A raised frame surrounds the slot through which the robot's arm leaves its column. The two long sides exist; we need the short piece that closes the frame at top and bottom, 120 a year.

Datum is the middle of the frame's outer end edge, on its front face. The frame is 160 mm wide and stands 25 mm proud of the column's panel. The sides are of 1.5 mm 304 steel, folded with a 3 mm inside radius, and stop 4.5 mm short of the end edge. At the rear they turn outward, with the same radius, into an 18 mm flange on the panel. Their front faces end in 45° mitres, which run from 74.5 mm out and 5.5 mm in from the end edge, to 36 mm out and 44 mm in. The opening between the sides is 72 mm wide.

A folding bellows, 150 mm wide and 18 mm deep, will be bonded inside against your piece. The frame is hosed down daily and is in full view.

The piece has to carry the sides' front face round the corner and close the 25 mm step back to the panel. An angle does both: a 44 mm front face and a 25 mm flange. The flange also gives the bellows its bonding face.

I use 1.5 mm 304 sheet, laser cut and folded once with a 3 mm inside radius. Matching the sides' thickness lets the joints be welded and dressed to one surface.

The angle is 148.6 mm long. Its front face tapers at 45° to 71.6 mm at the opening, which leaves 0.2 mm, measured along the piece, to each side's mitre. That is enough to drop the piece in before welding, and small enough to fuse without much filler. At the two outer corners the angle alone would leave an opening about 5 mm wide inside and 7 mm outside, the full 25 mm back to the panel. That is too wide to fill with weld over such a length in 1.5 mm sheet, so a filler angle closes each corner. It is cut from an offcut with the same bend: 20.5 mm long, with outside legs of 5.7 mm along the end and 4.3 mm along the side. It is welded to the end of the flange, flush with the rear edge, before the piece goes into the frame, and its short leg stops 0.2 mm from the side, so the piece still drops in. Its weld to the flange is dressed flush inside too, because the bellows reaches 0.7 mm past it. Two holes are then left in each corner: one about 5 mm across at the front, where the bends meet, and one of about 3 by 1 mm at the rear, where the side turns outward. Both are short enough to fill with weld against a copper backing; the rear one is dressed flush, so that the frame lies flat on the panel. There are no screw holes, because the welded frame is held by its long sides.

CAD program (build123d, mm):

```python
"""Surround end."""

import math
from build123d import *

SKIN, COVER_R = 1.5, 3  # sheet thickness; inside bend radius
SURROUND_W = 160
SURROUND_D = 25
SLOT_W = 72
BOTH = (-1, 1)


def outline(*corners):
    """A face through corners (x, y), or (x, y, radius) where they are rounded."""
    face = Face(Wire.make_polygon([c[:2] for c in corners]))
    for x, y, r in (c for c in corners if len(c) > 2):
        face = face.fillet_2d(r, [face.vertices().sort_by_distance((x, y, 0))[0]])
    return face


def folded(points, t=SKIN, radius=None):
    """The section of a folded sheet. The points run along one face, the metal lies to their left, bends have an inside radius of t unless one is given."""
    radius = radius or t
    points = [Vector(*p) for p in points]
    ways = [(b - a).normalized() for a, b in zip(points, points[1:])]
    lefts = [Vector(-w.Y, w.X) for w in ways]
    edges, ends = [], []
    for depth in (0, t):
        here = points[0] + lefts[0] * depth
        for k in range(1, len(ways)):
            turn = math.atan2(ways[k - 1].cross(ways[k]).Z, ways[k - 1].dot(ways[k]))
            r = radius + t if turn > 0 else -radius
            centre = points[k] - ways[k - 1] * (r * math.tan(turn / 2)) + lefts[k - 1] * r
            arc = [centre - n.normalized() * (r - depth) for n in (lefts[k - 1], lefts[k - 1] + lefts[k], lefts[k])]
            edges += [Edge.make_line(here, arc[0]), Edge.make_three_point_arc(*arc)]
            here = arc[2]
        edges.append(Edge.make_line(here, points[-1] + lefts[-1] * depth))
    ends = [Edge.make_line(points[k], points[k] + lefts[k] * t) for k in (0, -1)]
    return Face(Wire.combine(edges + ends)[0])


SURROUND_FACE, MITRE_END = (SURROUND_W - SLOT_W) / 2, SKIN + COVER_R + 1

half = SURROUND_W / 2 - MITRE_END - 0.2
edge, bend = SURROUND_W / 2, SKIN + COVER_R  # the frame's side edge; outside bend radius
with BuildPart() as end:
    extrude(folded([(SURROUND_D, 0), (0, 0), (0, -SURROUND_FACE)], radius=COVER_R), half, both=True)
    for s in BOTH:
        extrude(Plane.YZ * outline((-MITRE_END, s * half), (-SURROUND_FACE, s * (SLOT_W / 2 - 0.2)), (-SURROUND_FACE, s * half)), 3, both=True, mode=Mode.SUBTRACT)
        # a filler angle, welded to the flange's end, closes the corner; its short leg is cut off 0.2 from the side
        extrude(Plane.YZ.offset(bend) * folded([(0, s * half), (0, s * edge), (-MITRE_END, s * edge)][::s], radius=COVER_R), SURROUND_D - bend, dir=(1, 0, 0))
        extrude(Plane.YZ * outline((0.2 - bend, s * (half + 1)), (0.2 - bend, s * (edge + 1)), (-MITRE_END - 1, s * (edge + 1)), (-MITRE_END - 1, s * (half + 1))), SURROUND_D + 1, dir=(1, 0, 0), mode=Mode.SUBTRACT)

result = end.part
```
